- Base of a small warehouse robot, 17 kg loaded. Datum: deck level, midway between the drive wheels; x rearward.
- Top face 14 mm up; at least 7.5 mm free below, screw heads included.
- Wheels 120 x 22 mm at (0, ±145), moving ±4 mm; at the base's level their hubs reach in to y ±127. Tyres come off sideways.
- 8 mm guide rods stand at (±80, ±145), held by M4 screws from below; they need play to align.
- Casters at (-119, ±112) and (136, ±105) sweep 34 mm radius. Their brackets take M4 at (-68, ±102), (-131, ±61), (85, ±105), (136, ±54), heads flush.
- Skirt: M4 at x ±60, 24 mm up; its inner face there is at y ±172 and leans out 7°.
- M3 standoffs: (71, ±33), (181, ±33), (47, ±79). M4 threads: (-77, ±48), (0, ±62).
- Tag reader, 40 x 60 mm, at the centre, and a 140 mm sensor row at x 47 look down.
- 1,500 a year.

Everything but the skirt bolts to one flat level, so I cut the chassis from 4 mm 5052 sheet and fold only four ears. No dedicated tool is needed.

Wheel bays 94 mm wide start at y ±123, which leaves 4 mm to the hubs. The caster bays have a 36 mm radius, about 2 mm more than the casters sweep. One joined window serves reader and sensor row, and keeps the plate at least 14 mm from the reader's board.

The weakest section lies beside the sensor row: two strips of 52 mm, less a 4.2 mm hole each. With 167 N midway between casters 255 mm apart, the moment is 10.6 N m and the stress about 42 MPa, far below yield.

The ears lean 7° to lie flat on the skirt and are tapped M4. Their corners are rounded to 6 mm so that a tyre can pass. Rod holes are 4.8 mm, which gives the M4 screws 0.8 mm of play. Countersinks keep the caster screws flush.

CAD program (CadQuery, mm):

```python
"""Chassis."""

import math
import cadquery as cq

WALL = 3
SKIRT_Z = 9
SKIRT_HALF, SKIRT_LEAN = 173, 7
LEAN = math.tan(math.radians(SKIRT_LEAN))
EAR_X, EAR_Z = 60, 24  # screws low in the skirt's sides
CLEAR = {3: 3.4, 4: 4.5, 5: 5.5, 8: 9}
SINK = {3: 6.72, 4: 8.96}  # heads to ISO 10642
STANDOFF_D = 4.2
BASE_Z, BASE_T, BASE_R = 10, 4, 5
BASE_TOP = BASE_Z + BASE_T
BASE_EDGE = [(112, 158), (157, 127), (181, 80), (190, 0)]
WHEEL_BAY = (47, 123)
EAR_MID, EAR_W, EAR_L, EAR_R = 64, 20, 18.5, 6  # the skirt's ears are rounded, to clear a tyre that is drawn off
CASTER_FRONT, CASTER_REAR = (119, 112), (136, 105)
CASTER_D = 40
CASTER_BAY = 72
HAT_HOLE = 51
HAT_SHIFT = (-10, 12)  # a front bracket's legs step aside, from the drive and from the battery
TRACK = 290
FORK_HALF = 69
BLOCK_AXIS = 11
ROD_X = FORK_HALF + BLOCK_AXIS
ROD_HOLE = 4.8  # with play: the rods are screwed tight only when they stand in their bushings
BATTERY_X = -77
CRADLE_SCREWS = 48
POWER_AT = (126, 0, BASE_Z + 16)
POWER_HOLES = (110, 66)
NAV_AT = (47, 0, BASE_Z + 6)
NAV_HOLES = 158
NAV_WINDOW = (18, 142)
READER_WINDOW = (68, 104)
HOLDER_SCREWS = 62


def polar(radius, angle, centre=(0, 0)):
    return centre[0] + radius * math.cos(math.radians(angle)), centre[1] + radius * math.sin(math.radians(angle))


def corners(x, y):
    return [(a * x, b * y) for a in (-1, 1) for b in (-1, 1)]


def turned(at, turn):
    return cq.Location((at[0], at[1], 0), (0, 0, 1), turn)


RODS = corners(ROD_X, TRACK / 2)
CASTERS = corners(*CASTER_FRONT)[:2] + corners(*CASTER_REAR)[2:]
HATS = [turned(at, turn) for at, turn in zip(CASTERS, (180, 180, -90, 0))]
BAYS = [turned(at, turn) for at, turn in zip(CASTERS, (240, 120, -45, 45))]  # x points outward
FRONT_FEET, REAR_FEET = [[(-HAT_HOLE, first), (second, -HAT_HOLE)] for first, second in (HAT_SHIFT, (0, 0))]
HAT_SCREWS = [
    (hat * cq.Location((x, y, 0))).toTuple()[0][:2]
    for hat, feet in zip(HATS, (FRONT_FEET, [(x, -y) for x, y in FRONT_FEET], REAR_FEET, REAR_FEET))
    for x, y in feet
]
SKIRT_SCREWS = [
    cq.Plane(
        origin=(x, side * (SKIRT_HALF + (EAR_Z - SKIRT_Z) * LEAN), EAR_Z),
        xDir=(1, 0, 0),
        normal=(0, side, -LEAN),
    )
    for x, side in corners(EAR_X, 1)
]
POWER_POSTS = [(POWER_AT[0] + x, POWER_AT[1] + y) for x, y in corners(POWER_HOLES[0] / 2, POWER_HOLES[1] / 2)]
NAV_POSTS = [(NAV_AT[0], side * NAV_HOLES / 2) for side in (-1, 1)]
HOLDER_BOLTS = [(0, side * HOLDER_SCREWS) for side in (-1, 1)]
CRADLE_BOLTS = [(BATTERY_X, side * CRADLE_SCREWS) for side in (-1, 1)]


def base_ear():
    middle = BASE_Z + BASE_T / 2
    corner = SKIRT_HALF - WALL + (middle - SKIRT_Z) * LEAN - BASE_T / 2 * math.hypot(1, LEAN)
    start = BASE_EDGE[0][1] - 2
    tip = polar(EAR_L, 90 - SKIRT_LEAN, (corner, middle))
    radius = BASE_R + BASE_T / 2
    centre = (corner - radius * math.tan(math.radians((90 - SKIRT_LEAN) / 2)), middle + radius)
    half_way = -(90 + SKIRT_LEAN) / 2
    return (
        cq.Workplane("YZ", origin=(EAR_MID, 0, 0))
        .moveTo(start, BASE_Z)
        .lineTo(centre[0], BASE_Z)
        .threePointArc(polar(BASE_R + BASE_T, half_way, centre), polar(BASE_R + BASE_T, -SKIRT_LEAN, centre))
        .lineTo(*polar(BASE_T / 2, -SKIRT_LEAN, tip))
        .lineTo(*polar(-BASE_T / 2, -SKIRT_LEAN, tip))
        .lineTo(*polar(BASE_R, -SKIRT_LEAN, centre))
        .threePointArc(polar(BASE_R, half_way, centre), (centre[0], BASE_TOP))
        .lineTo(start, BASE_TOP)
        .close()
        .extrude(EAR_W / 2, both=True)
        .faces(">Z")
        .edges("not |X")
        .fillet(EAR_R)
    )


def window(x, y, length, width):
    return (
        cq.Workplane("XY")
        .box(length, width, BASE_T)
        .edges("|Z")
        .fillet(5)
        .translate((x, y, BASE_Z + BASE_T / 2))
    )


def at_bay_mouth(edge):
    at = edge.Center()
    return CASTER_BAY / 2 + 1 < min(math.dist((at.x, at.y), caster) for caster in CASTERS) < 50


side, bend, end, tip = BASE_EDGE
part = (
    cq.Workplane("XY", origin=(0, 0, BASE_Z))
    .moveTo(*side)
    .threePointArc(bend, end)
    .threePointArc(tip, (end[0], -end[1]))
    .threePointArc((bend[0], -bend[1]), (side[0], -side[1]))
    .lineTo(-side[0], -side[1])
    .threePointArc((-bend[0], -bend[1]), (-end[0], -end[1]))
    .threePointArc((-tip[0], 0), (-end[0], end[1]))
    .threePointArc((-bend[0], bend[1]), (-side[0], side[1]))
    .close()
    .extrude(BASE_T)
    .pushPoints([bay * cq.Location((CASTER_D / 2, 0, 0)) for bay in BAYS])
    .slot2D(CASTER_D + CASTER_BAY, CASTER_BAY)
    .cutBlind(BASE_T)
    .edges("|Z")
    .filter(at_bay_mouth)
    .fillet(BASE_R)
)
for a in (-1, 1):
    part = part.cut(window(0, a * (WHEEL_BAY[1] + 30), 2 * WHEEL_BAY[0], 60))
part = part.cut(window(NAV_AT[0], NAV_AT[1], *NAV_WINDOW))
part = part.cut(
    window((NAV_AT[0] - READER_WINDOW[0] / 2) / 2, 0, READER_WINDOW[0] / 2 + NAV_AT[0], READER_WINDOW[1])
)

part = part.union(base_ear().mirror("YZ", union=True).mirror("XZ", union=True))
for screw in SKIRT_SCREWS:
    part = part.cut(
        cq.Workplane(screw)
        .workplane(offset=-WALL - BASE_T / 2)
        .circle(2)
        .extrude((BASE_T + 1) / 2, both=True)
    )

# seen from below, y is reversed
underside = cq.Workplane(cq.Plane(origin=(0, 0, BASE_Z), xDir=(1, 0, 0), normal=(0, 0, -1)))
part = (
    part.copyWorkplane(underside)
    .pushPoints([(x, -y) for x, y in HAT_SCREWS])
    .cskHole(CLEAR[4], SINK[4], 90, BASE_T)
)
top = cq.Workplane("XY", origin=(0, 0, BASE_TOP))
for size, places in ((STANDOFF_D, POWER_POSTS + NAV_POSTS), (ROD_HOLE, RODS), (4, CRADLE_BOLTS + HOLDER_BOLTS)):
    part = part.copyWorkplane(top).pushPoints(places).hole(size, BASE_T)

result = part
```
